- The geared lever that turns one finger of a robot gripper.
- Datum: its 4 mm steel pivot pin, with the jaws closed on a handle. The worm's axis passes 30.6 mm away on the −x side.
- Worm: hardened steel, module 1, one start, right hand, 11.2 mm pitch diameter. Its thread meets a gap of the gear on the x axis. 50:1 is required.
- From this position the lever turns 36° clockwise to open and 10° the other way to shut fully.
- Two finger plates lie against its faces, 14 mm apart. Their 4 mm pins sit at radius 17 mm, at 14.3° and 44.3°, and must be fast in it.
- The greased case has a round opening of 9.25 mm radius about the pivot, which this piece should close.
- Peak tooth force: 535 N.
- 60 a year.

A steel worm slides along the teeth, so I make the piece of phosphor bronze, which runs well against it. 50:1 with one start means 50 teeth to the full circle: 25 mm pitch radius, which fits the 30.6 mm centre distance.

Only 46° of travel is used, so a full wheel would waste space. Eight whole teeth, from two pitches on one side of the worm to six on the other, cover both ends of travel. The blank stops in the middle of a gap at each end, so no thin half tooth is left.

The teeth are hobbed at the worm's 5.1° lead angle, over this arc only. The worm, 13.2 mm over its thread, reaches only 2 × √(6.6² − 4.6²) = 9.5 mm of the 14 mm face. Bedded over that width, the peak force gives 535 / (9.5 × 1 × 0.4) = 141 MPa. Cast phosphor bronze yields near that, so I cut the blank from drawn bar, which yields at 250 MPa or more. The flanks are straight and touch the worm in the middle at first, so they are lapped in.

A 9 mm hub radius closes the case with 0.25 mm play. The pivot bore runs free at 4.05 mm; the finger pins are pressed into 3.98 mm.

CAD program (FreeCAD, mm):

```python
"""Worm sector of the lower finger. The upper finger's sector, across the worm, has its teeth half a pitch further on (phase 0.5), as the worm's thread stands on its two sides."""

import FreeCAD as App
import Part
from FreeCAD import Vector
from math import acos, cos, degrees, hypot, pi, radians, sin, tan

ORIGIN, Z = Vector(0, 0, 0), Vector(0, 0, 1)


def polar(r, angle):
    return Vector(r * cos(radians(angle)), r * sin(radians(angle)), 0)


OUTER_PIVOT = (30.6, 66)
INNER_PIVOT = (12.7, 72.5)
LINK = 57
KNUCKLE_TURN = -56
PIN_D = 4
SECTOR_T, SECTOR_TEETH, SECTOR_PIN_R, SECTOR_PIN_TURN = 14, 50, 17, 15  # module 1
WORM_D = 2 * OUTER_PIVOT[0] - SECTOR_TEETH
SECTOR_HUB = 9
MILL_R = 2.5
JAW_FACE = 5.6
PAD_T = 2
HANDLE_T = 30
HANDLE_POCKET = 1.5
PAD_SQUEEZE = 0.2
HANDLE_CHANNEL = 3.5


def upright_edges(shape):
    return [e for e in shape.Edges if e.BoundBox.ZLength > SECTOR_T / 2]


def outline(corners):
    """A plate of the sector's thickness through (point, radius) corners."""
    points = [p for p, radius in corners]
    plate = Part.Face(Part.makePolygon(points + points[:1])).extrude(Vector(0, 0, SECTOR_T))
    for p, radius in corners:
        if radius:
            edges = [e for e in upright_edges(plate)
                     if hypot(e.CenterOfMass.x - p.x, e.CenterOfMass.y - p.y) < 0.01]
            plate = plate.makeFillet(radius, edges)
    return plate


def link_angle(opening):
    return degrees(acos((opening / 2 + PAD_T + JAW_FACE - INNER_PIVOT[0]) / LINK))


SHUT = link_angle(HANDLE_T - 2 * (HANDLE_CHANNEL + HANDLE_POCKET + PAD_SQUEEZE))
RUNNING = PIN_D + 0.05
TIGHT = PIN_D - 0.02
SECTOR_PINS = [polar(SECTOR_PIN_R, KNUCKLE_TURN + k * SECTOR_PIN_TURN) for k in (-1, 1)]
SECTOR_STEP, BACKLASH = 360 / SECTOR_TEETH, 0.15
SECTOR_ENDS = (-2, 6)  # in pitches from the worm: the blank ends in the middle of a gap, so that every tooth is whole


def sector_blank(phase):
    """The blank, as it stands with the jaws on a handle: the worm lies toward -x."""
    tip, lever = SECTOR_TEETH / 2 + 1, SHUT + KNUCKLE_TURN
    first, last = 180 + (SECTOR_ENDS[0] - phase) * SECTOR_STEP, 180 + (SECTOR_ENDS[1] + phase) * SECTOR_STEP
    rim = Part.makeCylinder(tip, SECTOR_T, ORIGIN, Z, last - first).rotated(ORIGIN, Z, first)
    arm = outline([
        (polar(8, lever - 34), 0),
        (polar(25, lever - 34), 4),
        (polar(23.5, lever), 20),
        (polar(24, lever + 33), 4),
        (polar(8, lever + 14), 0),
    ])
    hub = Part.makeCylinder(SECTOR_HUB, SECTOR_T)
    blank = hub.multiFuse([rim, arm]).removeSplitter()
    corners = [e for e in upright_edges(blank)
               if abs(hypot(e.CenterOfMass.x, e.CenterOfMass.y) - SECTOR_HUB) < 0.01]
    blank = blank.makeFillet(MILL_R, corners)
    holes = [Part.makeCylinder(RUNNING / 2, SECTOR_T)]
    holes += [Part.makeCylinder(TIGHT / 2, SECTOR_T, p).rotated(ORIGIN, Z, SHUT) for p in SECTOR_PINS]
    return blank.cut(holes)


def tooth_gap():
    """One involute gap of module 1, centred on +x."""
    pitch_r = SECTOR_TEETH / 2
    base_r = pitch_r * cos(radians(20))
    involute = lambda r: tan(acos(base_r / r)) - acos(base_r / r)
    half = lambda r: degrees((pi / 2 + BACKLASH) / (2 * pitch_r) + involute(r) - involute(pitch_r))
    flank = [polar(r, half(r)) for r in (pitch_r - 1.25, pitch_r, pitch_r + 1.2)]
    other = [Vector(p.x, -p.y, 0) for p in flank]
    return Part.Wire([
        Part.Arc(*flank).toShape(),
        Part.LineSegment(flank[2], other[2]).toShape(),
        Part.Arc(*other[::-1]).toShape(),
        Part.LineSegment(other[0], flank[0]).toShape(),
    ])


phase = 0

# Bronze, hobbed with the worm's lead angle and lapped in on a worm, which beds the flanks in place of a throat
twist = degrees((SECTOR_T + 2) / WORM_D / (SECTOR_TEETH / 2))
sections = []
for i in range(5):
    section = tooth_gap().rotated(ORIGIN, Z, (i / 4 - 0.5) * twist)
    sections.append(section.translated(Vector(0, 0, -1 + i / 4 * (SECTOR_T + 2))))
gap = Part.makeLoft(sections, True, False)

gaps = [gap.rotated(ORIGIN, Z, 180 + (k + phase) * SECTOR_STEP) for k in range(-4, 8)]
result = sector_blank(phase).cut(gaps)
Part.show(result)
```
